Design the ring that holds the outer edge of a rolling diaphragm in a table's air spring and forms the outer wall on which its fold rolls, 10 mm outside a 70 mm piston. The datum is the joint with the lid above, which has a 119.9 mm spigot with a shoulder 2.2 mm up, six screw holes for M5 on a 110 mm circle with screws reaching 9 mm below the joint, and a 1 mm deep groove from 95.6 to 102 mm diameter; the diaphragm is 0.9 mm thick and 100 mm across, with a 2.5 mm high rim bead to be squeezed to 1.9 mm, and its fold hangs up to about 18.5 mm below its seat. At 0.7 MPa the dry air strains the six screws with up to 4.8 kN, the ring floats 5 mm each way above a base 53 mm below the joint, and we build 600 a year.

A 10 mm gap round a 70 mm piston sets the bore at 90 mm. The ring is turned from 6061 tube, which saves cutting out the middle, and anodised.

The diaphragm's rim lies in a recess of 102 mm, 0.9 mm deep. With the lid's 1 mm groove that leaves the bead 1.9 mm. Outside the recess lid and ring meet metal on metal, so hard tightening can't crush the rubber.

A lip of 120 mm bore centres the lid. It is 2 mm high under a shoulder at 2.2 mm, so the joint closes on the flat face and not on the lip.

Below the joint the ring is 21 mm high. The fold, at most about 18.5 mm below its seat, stays inside with over 1 mm to spare, and the six blind M5 threads get 11 mm of depth. Each takes 4,800/6 = 800 N. The bore's upper edge has a 2 mm radius, because the diaphragm bends over it. Outside, the ring tapers from 124 to 114 mm.

The part in OpenSCAD (millimetres):

```openscad
// Clamp ring. The diaphragm's rim lies in its recess, inside the screws; its lip centres the lid.
// z = 0 is the ring's foot; the joint with the lid is at z = RING_H.

$fn = 192;

PITCH = 0.8;  // M5
FINE_EDGE = 0.3;
RING_H = 21;
RING_D = 124;
RING_FOOT_D = 114;
RING_TAPER = 19;
RING_BORE = 90;
ROLL_R = 2;
RUBBER_T = 0.9;
RIM_ROOM_D = 102;
RIM_D = 120;
RIM_LIP = 2;
CLAMP_CIRCLE = 110;
CLAMP_TAPPED = 11;
CLAMP_SCREWS = 6;
eps = 0.01;

room = RIM_ROOM_D / 2;
floor_z = RING_H - RUBBER_T;
top = RING_H + RIM_LIP;

// Arc that rounds the outer corner p, on the way from a to b, counterclockwise.
function fillet(a, p, b, r, steps = 16) =
    let (
        u = (a - p) / norm(a - p),
        v = (b - p) / norm(b - p),
        half = acos(u * v) / 2,
        centre = p + (u + v) / norm(u + v) * r / sin(half),
        start = atan2(p.y - a.y, p.x - a.x) - 90,
        sweep = 180 - 2 * half
    )
    [for (i = [0 : steps])
        let (t = start + sweep * i / steps)
        centre + r * [cos(t), sin(t)]];

function drill_point(d) = 0.3 * d;

// A tapped hole below z = 0, drilled three pitches deeper.
module blind_tapped(d, pitch, depth) {
    core = (d - pitch) / 2;
    drilled = depth + 3 * pitch;
    rotate_extrude()
        polygon([
            [0, -drilled - drill_point(2 * core)],
            [core, -drilled],
            [core, -depth],
            [d / 2, -depth],
            [d / 2, eps],
            [0, eps]
        ]);
}

// The ring's outline in radius and height.
module half_section() {
    bore_foot = [RING_BORE / 2, 0];
    foot = [RING_FOOT_D / 2, 0];
    taper_end = [RING_D / 2, RING_TAPER];
    roll = [RING_BORE / 2, floor_z];

    polygon(concat(
        fillet(roll, bore_foot, foot, 1),
        fillet(bore_foot, foot, taper_end, 1),
        [
            taper_end,
            [RING_D / 2, top - FINE_EDGE],
            [RING_D / 2 - FINE_EDGE, top],
            [RIM_D / 2 + FINE_EDGE, top],
            [RIM_D / 2, top - FINE_EDGE],
            [RIM_D / 2, RING_H],
            [room, RING_H],
            [room, floor_z]
        ],
        fillet([room, floor_z], roll, bore_foot, ROLL_R)
    ));
}

difference() {
    rotate_extrude() half_section();

    for (k = [0 : CLAMP_SCREWS - 1])
        rotate([0, 0, k * 360 / CLAMP_SCREWS])
            translate([CLAMP_CIRCLE / 2, 0, RING_H])
                blind_tapped(5, PITCH, CLAMP_TAPPED);
}
```
